This vessel holds water, glycol or silicone oil at -40 to +200 °C in a benchtop bath, open to the air, under 0.015 bar of liquid; it must wipe clean and hold 6 L besides 0.4 L of immersed parts when filled to z 485. In mm from the centreline (x), cabinet front (y) and bench (z), it runs without a ledge into the deck's top at z 520, whose opening is 194 x 373 with R38 corners, centred at y 214.5, and it admits a lid lip 171 wide with R26.5 corners, its front at y 39.5. Samples need 150 x 160 x 135 deep before a baffle at y 221; behind that are a coil 161.5 wide, a heater reaching y 385.4 and a pump down to z 376. Upright 9.53 mm tubes pass the floor at (±62, 364) and (-25, 366), and fibre board supports lie below z 365.8 and beyond x ±90.5; 2,000 a year.

A bath that is wiped out by hand should have no seams or sharp corners, and 2,000 a year pay for drawing tools. I draw the tank from 1.21 mm stainless steel 304, which stands the liquids and both temperatures, in three draws with one anneal.

Inside it is 174 x 353 x 153 mm. The width leaves 6 mm on each side of the coil. The length gives 183 mm before the baffle and 5.6 mm behind the heater. The depth leaves 9 mm under the pump. Filled to z 485, 118 mm deep, it holds 607 cm² x 11.8 cm = 7.2 L, or about 6.7 L after the floor's rounding and the immersed parts.

R28 corners and an R18 floor edge let the sheet flow into the deep draw and leave nowhere for dirt. The rim turns out into a 10 mm flange that fills the deck's opening, for a flush weld. The 9.7 mm tube holes are pierced after drawing, in the flat of the floor, so the draw cannot distort them.

The model, in build123d:

```python
"""Tank. Its origin is the middle of the deck's opening, level with the deck's top: x 0, y 214.5, z 520 from the brief's datums."""

from build123d import *

SHEET = 1.21
TANK_W, TANK_FRONT, TANK_DEEP, TANK_CORNER, TANK_FLOOR_R, TANK_RIM_R = 174, 38, 153, 28, 18, 5
TANK_L, TANK_FLANGE = 353, 10
TANK_Y = TANK_FRONT + TANK_L / 2
DRAIN_X = -25
DRAIN_Y = 366
SOCKET_D = 9.7
TAIL_X = 62
TAIL_Y = 364
CUT = Mode.SUBTRACT
ON = (Align.CENTER, Align.CENTER, Align.MIN)
FLOOR_TUBES = [(-TAIL_X, TAIL_Y), (TAIL_X, TAIL_Y), (DRAIN_X, DRAIN_Y)]


def holes(places, d, reach=5):
    with Locations(*places):
        Cylinder(d / 2, 2 * reach, mode=CUT)


def tank_plan(grow):
    with BuildSketch() as plan:
        RectangleRounded(TANK_W + 2 * grow, TANK_L + 2 * grow, TANK_CORNER + grow)
    return plan.sketch


def punch(plan, deep, floor_r, rim_r, skin=0):
    """The inside of a drawn cup, hanging from a slab on z = 0; with a skin, its outside."""
    size = plan.bounding_box().size
    with BuildPart() as form:
        with BuildSketch(Plane.XY.offset(-skin)):
            add(plan)
        extrude(amount=-deep)
        with Locations((0, 0, -skin)):
            Box(size.X + 80, size.Y + 80, 20 + skin, align=ON)
        fillet(form.faces().filter_by(Plane.XY).sort_by(Axis.Z)[1].inner_wires()[0].edges(), rim_r - skin)
        fillet(form.edges().group_by(Axis.Z)[0], floor_r + skin)
    return form.part


def tank_punch(skin=0):
    return punch(tank_plan(skin), TANK_DEEP, TANK_FLOOR_R, TANK_RIM_R + SHEET, skin)


with BuildPart() as tank:
    with BuildSketch():
        add(tank_plan(TANK_FLANGE))
    extrude(amount=-TANK_DEEP - 5)
    add(tank_punch(SHEET), mode=Mode.INTERSECT)
    add(tank_punch(), mode=CUT)
    holes([(x, y - TANK_Y, -TANK_DEEP) for x, y in FLOOR_TUBES], SOCKET_D)

result = tank.part
```
